The forks are hollow shells: a 5 mm stainless top plate with 2 mm stainless skirts hanging from its edges, their inner faces 182 mm apart. Between its two lifting points the plate is open underneath, and three of these parts, 150 mm apart, must support it there. The cross bar of a load stand can put 3 kN on one of them, spread over the fork's width. The parts must also keep the skirts square to the plate, because they slide past a fixed leg with only 1 mm of play. The plate's underside is the datum. With the fork down, a drive belt passes 75 mm below it. Seams run inside both upper corners. That makes 1200 a year, used indoors.

Spread over 182 mm, 3 kN gives 3000 × 182 / 8 = 68 N m in the middle. An upright 3 mm plate, 35 mm deep, takes that at about 111 MPa, even without help from the top plate. It is of 304, like the shell, so all seams are of one kind.

At the ends the rib reaches down to 55 mm. The longer edge gives 49 mm to weld to each skirt, and this is what holds the skirt square. In the middle I keep to 35 mm to save weight. A 45 degree slope joins the two depths, with a 10 mm radius where it meets the middle, and the belt still has 20 mm at the lowest point.

The upper corners are cut off by 6 mm, so that the rib passes the long seams between plate and skirts. The outline is laser cut and needs no bend or hole.

CAD program (build123d, mm):

```python
"""Fork rib. Carries the plate between the jacks and holds the skirts square"""

from build123d import *

THIN = 2
SHEET = 3
FORK_W = 186
RIB_H = 35


def front(y):
    """The x-z plane at y, seen from the -y side."""
    return Plane.XZ.offset(-y)


def outline(plane, corners):
    """A polygon; a corner given as (u, v, r) is rounded."""
    area = sum(a[0] * b[1] - a[1] * b[0] for a, b in zip(corners, [*corners[1:], corners[0]]))
    with BuildSketch(plane) as shape:
        Polygon(*[c[:2] for c in corners][::1 if area > 0 else -1], align=None)
        for corner in (c for c in corners if len(c) == 3):
            fillet(shape.vertices().sort_by_distance(corner[:2])[0], corner[2])
    return shape.sketch


half = FORK_W / 2 - THIN
right = [(half - 6, 0), (half, -6), (half, -RIB_H - 20), (half - 12, -RIB_H - 20), (half - 32, -RIB_H, 10)]
with BuildPart() as rib:
    extrude(outline(front(0), right + [(-p[0], *p[1:]) for p in right[::-1]]), amount=SHEET / 2, both=True)

result = rib.part
```
